Each leg of a six-legged walking robot swings about a fixed 16 mm shaft, and this plate closes the hip from above and holds the shaft's upper end. Measured from the shaft's axis, it lies on two 25 mm wide rails along ±y, with 5.5 mm holes at x = ±6, y = ±46.5 and ±58.5 and 5 mm dowels at (0, ±52.5), and on a 10 mm wide spar along -x, with a 5 mm dowel at x = -35 and 4.5 mm holes at x = -44 and -56; on top it takes the shaft's 42 mm flange, held by six M3 screws on a 32 mm circle, the first 30° from x. The leg's tilting moment and the ropes push the shaft towards -x with up to 3.4 kN at this plate, indoors, and six plates are needed a year.

The plate has to hold a shaft in line with three dowels, so those holes matter more than the outline. I laser the outline from 5 mm 7075-T6 and then ream the shaft's bore and the dowel holes in one set-up. The shaft bears on 16 x 4.4 mm between the chamfers, so 3.4 kN gives 48 MPa, which is little for this alloy. Five millimetres also gives the flange's M3 screws ten threads.

The outline follows what lies under and over it. A disc of 23 mm radius leaves 2 mm round the flange. Wings as wide as the rails run out to y = ±64, and a 14 mm wide tail covers the spar's screws, whose countersinks are 9.1 mm across. The corners where wings and tail leave the disc are rounded to 5 mm.

The model, in CadQuery:

```python
"""Hip top plate."""

import math
import cadquery as cq

CLEAR = {2: 2.4, 3: 3.4, 4: 4.5, 5: 5.5, 6: 6.6}
SINK = {3: 6.8, 4: 9.1}  # countersinks for ISO 10642
DOWEL_D = 5  # ISO 2338 m6 in H7 holes
SWING_BORE = 16
DISC_PCD = 32
DISC_HOLES = [(DISC_PCD / 2 * math.cos(math.radians(a)), DISC_PCD / 2 * math.sin(math.radians(a))) for a in range(30, 390, 60)]
RAIL_W = 25
WING, TAIL, PLATE_R = 64, (64, 14), 23
TOP_T = 5
WING_HOLES = [(x, y) for x in (-6, 6) for y in (46.5, 58.5)]
TAIL_HOLES = [(-44, 0), (-56, 0)]
WING_DOWEL, TAIL_DOWEL = 52.5, (-35, 0)  # through both hip plates

PLATE_BOLTS = [(x, s * y) for x, y in WING_HOLES for s in (1, -1)]
PLATE_DOWELS = [(0, WING_DOWEL), (0, -WING_DOWEL), TAIL_DOWEL]

wings = cq.Workplane("XY").rect(RAIL_W, 2 * WING).extrude(TOP_T).edges("|Z").fillet(1.5)
tail = cq.Workplane("XY").center(-TAIL[0] / 2, 0).rect(*TAIL).extrude(TOP_T)

plate = (
    cq.Workplane("XY")
    .circle(PLATE_R)
    .extrude(TOP_T)
    .union(wings)
    .union(tail)
    .edges("|Z")
    .filter(lambda e: abs(math.hypot(e.Center().x, e.Center().y) - PLATE_R) < 0.01 and abs(e.Center().y) > 1)
    .fillet(5)
)

plate = (
    plate.faces(">Z")
    .workplane(origin=(0, 0, TOP_T))
    .hole(SWING_BORE)
    .edges("%CIRCLE")
    .filter(lambda e: abs(e.radius() - SWING_BORE / 2) < 1e-3)
    .chamfer(0.3)
)

result = (
    plate.faces(">Z")
    .workplane(origin=(0, 0, TOP_T))
    .pushPoints(DISC_HOLES)
    .hole(3)
    .pushPoints(PLATE_BOLTS)
    .hole(CLEAR[5])
    .pushPoints(PLATE_DOWELS)
    .hole(DOWEL_D)
    .pushPoints(TAIL_HOLES)
    .cskHole(CLEAR[4], SINK[4], 90)
)
```
